Sixty times a year we need the skirt round the foot of a patrol robot's mast. It closes the space between the housing's roof and the pedestal's top plate against rain, and people see it.

Datum: the mast's axis at the skirt's lower edge; y forward, z up. Its outer face follows an octagon with corners at (±103, −118), (±125, −96), (±125, 98) and (±82, 141). A foam seal 4 mm wide lies under it on the same outline, already squeezed at z = 0. The top plate's underside is at z = 107. The skirt's upper edge is glued to it all round, which holds the skirt and keeps rain out there; the plate's edge stands 1 mm inside the skirt's outer face. On the front side, a flat aluminium plate 3 mm thick, from x = −80 to +80, closes the ring.

Pillars inside take the bolts' clamping force, so the skirt bears only the seal's push and knocks from luggage. Outdoors, in sun and rain.

Seven of the eight sides can be one strip, which leaves only two upright seams, both at the front plate. I use 3 mm 5052-H32: it folds without cracking, welds to the aluminium front and resists rain. Three millimetres matches the front plate, stands fully on the 4 mm seal and takes knocks.

The blank is laser cut, 107 mm wide and about 770 mm long, and gets six 45° bends with a 3 mm inside radius. The shortest facet is 31 mm long and keeps 26 mm of flat between its bends, enough for the brake. Folding goes from both ends inward.

The height fills the space from seal to top plate exactly, so the pillars and not the sheet set the squeeze. It has no holes or flanges that could let water in. It is powder coated after welding.

CAD program (OpenSCAD, mm):

```openscad
// Pedestal wall.

$fn = 96;

HOUSE_TOP = 741;
PEDESTAL_TOP = 862;
PEDESTAL_LID = 12;
PEDESTAL_T = 3;
PEDESTAL_GAP = 2;
PEDESTAL_HIGH = PEDESTAL_TOP - PEDESTAL_LID - HOUSE_TOP - PEDESTAL_GAP;
PEDESTAL_SIDE = [[103, -118], [125, -96], [125, 98], [82, 141]];
BEND_R = PEDESTAL_T;  // inside radius of the bends

// A section that is symmetric about x = 0, from its right half.
function both_sides(half) =
    concat(half, [for (i = [len(half) - 1 : -1 : 0]) [-half[i].x, half[i].y]]);

// The wall's outline, with its 45 degree ends run on until they meet at x = 0.
module outline() {
    end = PEDESTAL_SIDE[3];
    polygon(both_sides(PEDESTAL_SIDE));
    polygon([end, [0, end.y + end.x], [-end.x, end.y], [0, 0]]);
}

// The opening between the ends, which are cut square to the sheet.
module opening() {
    end = PEDESTAL_SIDE[3];
    reach = 3 * end.x;
    translate([0, end.y - end.x])
        polygon([[0, 0], [reach, reach], [-reach, reach]]);
}

// Section of the sheet: its outer face follows the outline, the metal lies inside.
module section() {
    bend = BEND_R + PEDESTAL_T;
    difference() {
        offset(r = bend) offset(delta = -bend) outline();
        offset(r = BEND_R) offset(delta = -bend) outline();
        opening();
    }
}

linear_extrude(height = PEDESTAL_HIGH)
    section();
```
